- Trips an inductive limit switch at the end of a sliding axis.
- Datum: the flat wall that the piece stands on, at least 9 mm thick.
- The switch looks sideways along that wall. Its face is 18 mm wide, with its middle 17 or 21 mm above the wall, depending on the axis.
- Switch reach: 5 mm on steel. The gap should be half of that.
- The switch trips 4 mm before the axis meets its shock absorber, and must stay on to the end of the absorber's stroke. That stroke is 75 mm on the faster axis and 50 mm on the other, so the switch must stay on for 79 and 54 mm.
- Passing speed: up to 2.04 m/s.
- Free height above the wall: 40 mm.
- 120 a year, one design for both axes.

The switch needs steel: on aluminium its 5 mm reach would drop to about 2 mm, less than the 2.5 mm gap. A length of bright S235 bar, sawn and blackened, does the job without bending or welding.

The block is 60 mm long, which is enough for the 54 mm of the slower axis but not for the 79 mm of the faster one: there one flag alone lets the switch go off again 19 mm before the end of the absorber's stroke. So that axis has a second flag, screwed down end to end with the first to make 120 mm. A single longer block for both axes wouldn't fit, as the slower one has room for only 75 mm. The second flag takes two more M5 threads in the wall, which are asked of the beam's designer: each lies 60 mm beyond one of the first two, toward the end of the axis. It also takes 160 flags a year in place of 120. The block is 28 mm high. That covers the whole switch face where its middle lies at 17 mm, and 16 of its 18 mm where it lies at 21 mm.

A width of 16 mm leaves room for two M5 screws, 36 mm apart, that go straight down into the wall. Their heads sink 6 mm into counterbores, so nothing stands above the block. M5 x 30 screws reach 8 mm into the wall, within its 9 mm.

The part in build123d (millimetres):

```python
"""Flag."""

from collections import defaultdict
from build123d import *

Y = Vector(0, 1, 0)
Z = Vector(0, 0, 1)
LOW, HIGH = (Align.CENTER, Align.CENTER, Align.MIN), (Align.CENTER, Align.CENTER, Align.MAX)
SIDES = (-1, 1)


def frame(origin, z=Z, x=None):
    return Plane(origin, x_dir=x, z_dir=z).location


def spot(at, x=0, y=0, z=0):
    """Where a point of the frame at lies in the robot."""
    return (at * Pos(x, y, z)).position


def way(at, x=0, y=0, z=0):
    return spot(at, x, y, z) - at.position


CLEAR = {3: 3.4, 4: 4.5, 5: 5.5, 6: 6.6, 8: 9, 10: 11, 12: 13.5, 20: 22}
COUNTERBORE = {3: 6.5, 4: 8, 5: 9.5, 6: 11, 8: 15, 10: 18, 12: 20}
FLAT_HEAD = 2.24
CAP = "Cap screw"
FLAT = "Countersunk screw"


class Screws:
    """A pattern of like screws: the points where their heads bear, and the way out of the work, both in the frame on."""

    seats = defaultdict(list)

    def __init__(self, kind, d, length, points, out=Z, on=Location()):
        self.kind, self.d, self.length, self.out = kind, d, length, way(on, *out)
        self.places = [on * frame(point, out) for point in points]
        seats = Screws.seats[kind, d, length]
        self.copies = [f"{kind} M{d}x{length}-{len(seats) + k + 1}" for k in range(len(points))]
        seats += self.places

    def on(self, at, down=0):
        """The seats as the piece that stands at that place sees them."""
        return [at.inverse() * place * Pos(0, 0, -down) for place in self.places]


SEAT_T = 5
GROUND_T = 24  # the plates that carry guide blocks, ground from 25
SENSOR_H = 10
SENSOR_SPOT, TRIP = 8, 4  # the sensing face lies ahead of a switch's middle; a limit switch trips before the absorber is met
FLAG_L, FLAG_W, FLAG_H, FLAG_GAP = 60, 16, 28, 2.5  # the gap is half of a switch's reach
PLATE_T, RIB_T = 25, 20
ANCHOR_SCREW_L = 55
PLATEN = ANCHOR_SCREW_L - PLATE_T  # the face that the foot stands on; the anchors reach down to z = 0 in it
PEDESTAL_H = 665
PEDESTAL_TOP = PLATEN + PEDESTAL_H
BEAM_H = 170
BEAM_MID = PEDESTAL_TOP + SEAT_T + BEAM_H / 2
BEAM_TOP = BEAM_MID + BEAM_H / 2
TRAVERSE_RANGE = (-10, 3380)  # the working stroke of 3340, and overtravel to the absorbers; all else is clear for their whole stroke
KEEL_X = -41
KEEL_W = 46
CROSS_Y = -305
CROSS_FRONT = -615
HEAD_FACE = CROSS_FRONT - RIB_T - GROUND_T
STAGE_D = 150
STAGE_FAR = CROSS_Y + STAGE_D / 2
VERTICAL_STROKE = 1010  # of each stage: the working stroke of 2000 at the wrist, and overtravel to the absorbers; all else is clear for their whole stroke
BAR_W = 46
KEEL_SENSOR_Y = -665
BAR_SENSOR_Z = (1115, 1200)
FLAG_OFF, FLAG_LEAD = SENSOR_H + FLAG_GAP + FLAG_W / 2, FLAG_L / 2 - TRIP
FLAG_AT = [
    frame((KEEL_X + KEEL_W / 2 + FLAG_OFF, KEEL_SENSOR_Y + SENSOR_SPOT - TRAVERSE_RANGE[1] - FLAG_LEAD, BEAM_TOP), Z, Y),
    *[frame((HEAD_FACE - BAR_W - FLAG_OFF, STAGE_FAR, z + SENSOR_SPOT + travel + side * FLAG_LEAD), Y, Z) for z, travel, side in zip(BAR_SENSOR_Z, (0, VERTICAL_STROKE), SIDES)],
]
FLAG_AT.append(FLAG_AT[0] * Pos(-FLAG_L, 0, 0))  # the traverse has two flags end to end, for the longer stroke of its absorber
FLAG_SCREWS = [Screws(CAP, 5, 30, [(side * 18, 0, 22) for side in SIDES], on=at) for at in FLAG_AT]


def clearance(patterns, at, depth, sink=0):
    """Clearance holes under the heads; sink is how far a counterbore rises above them."""
    for screws in patterns:
        with Locations(*screws.on(at)):
            Cylinder(CLEAR[screws.d] / 2, depth, align=HIGH, mode=Mode.SUBTRACT)
            if sink:
                Cylinder(COUNTERBORE[screws.d] / 2, sink, align=LOW, mode=Mode.SUBTRACT)
            if screws.kind == FLAT:
                Cone(screws.d / 2, FLAT_HEAD * screws.d / 2, (FLAT_HEAD - 1) * screws.d / 2, align=HIGH, mode=Mode.SUBTRACT)


with BuildPart() as flag:
    Box(FLAG_L, FLAG_W, FLAG_H, align=LOW)
    clearance(FLAG_SCREWS[:1], FLAG_AT[0], FLAG_H, FLAG_H)

result = flag.part
```
